Two belt drives in a robot arm each need their motor held so that it can be moved to tighten the belt. This piece joins motor and casting. The motor has a 60 mm square flange, a 50 mm spigot 3 mm high and four 5.5 mm holes on a 70 mm circle. Measured from the motor's middle position, the casting has four M5 tapped holes, 18 mm either way along the belt and 41 mm either way across it. Its pad is 104 mm wide across the belt and ends 39 mm beyond the motor's axis. The motor must shift 2.5 mm each way. The belt pulls with up to about 400 N, 25 mm in front of the flange. 1,000 a year.

The motor needs a firm seat and a straight shift, and a flat plate with four slots gives both. It is laser-cut from 6 mm S235, 66 × 100 mm, so it stays on the casting's pad at both ends of its travel.

The slots are 5.5 mm wide for M5 screws and allow 2.5 mm either way along the belt. The screw heads lie about 7 mm outside the motor's flange, so a key reaches them with the motor in place.

A laser edge is too rough to centre a motor. The hole is cut to 46 mm and then bored to 50 mm H7 for the spigot.

The motor's four screws go into M5 threads in the plate itself. Six millimetres give more than seven threads, and there are no nuts to stand between plate and casting. Tumbling breaks the edges.

The part in OpenSCAD (millimetres):

```openscad
// Motor slide.

$fn = 192;

LEAD_IN = 0.6;
SLIDE_T = 6;
SLIDE_HALF = 33;
SLIDE_TRAVEL = 2.5;
SLIDE_LENGTH = 100;
CORNER_R = 6;
SLOT_R = 2.75;
TAP_D = 5;
TAP_PCD = 70;
BORE_D = 50;
eps = 0.01;

module panel(width, length, r) {
    offset(r = r)
        square([width - 2 * r, length - 2 * r], center = true);
}

module oblong(travel, r) {
    hull()
        for (u = [-travel, travel])
            translate([u, 0])
                circle(r);
}

module blank() {
    difference() {
        panel(2 * SLIDE_HALF, SLIDE_LENGTH, CORNER_R);

        for (u = [-18, 18], v = [-41, 41])
            translate([u, v])
                oblong(SLIDE_TRAVEL, SLOT_R);

        for (a = [45 : 90 : 315])
            rotate(a)
                translate([TAP_PCD / 2, 0])
                    circle(d = TAP_D);
    }
}

// A through bore with a lead-in at the top.
module slide_bore() {
    r = BORE_D / 2;
    rotate_extrude()
        polygon([
            [0, -0.5],
            [r, -0.5],
            [r, SLIDE_T - LEAD_IN],
            [r + LEAD_IN + eps, SLIDE_T + eps],
            [0, SLIDE_T + eps]
        ]);
}

difference() {
    linear_extrude(SLIDE_T)
        blank();
    slide_bore();
}
```
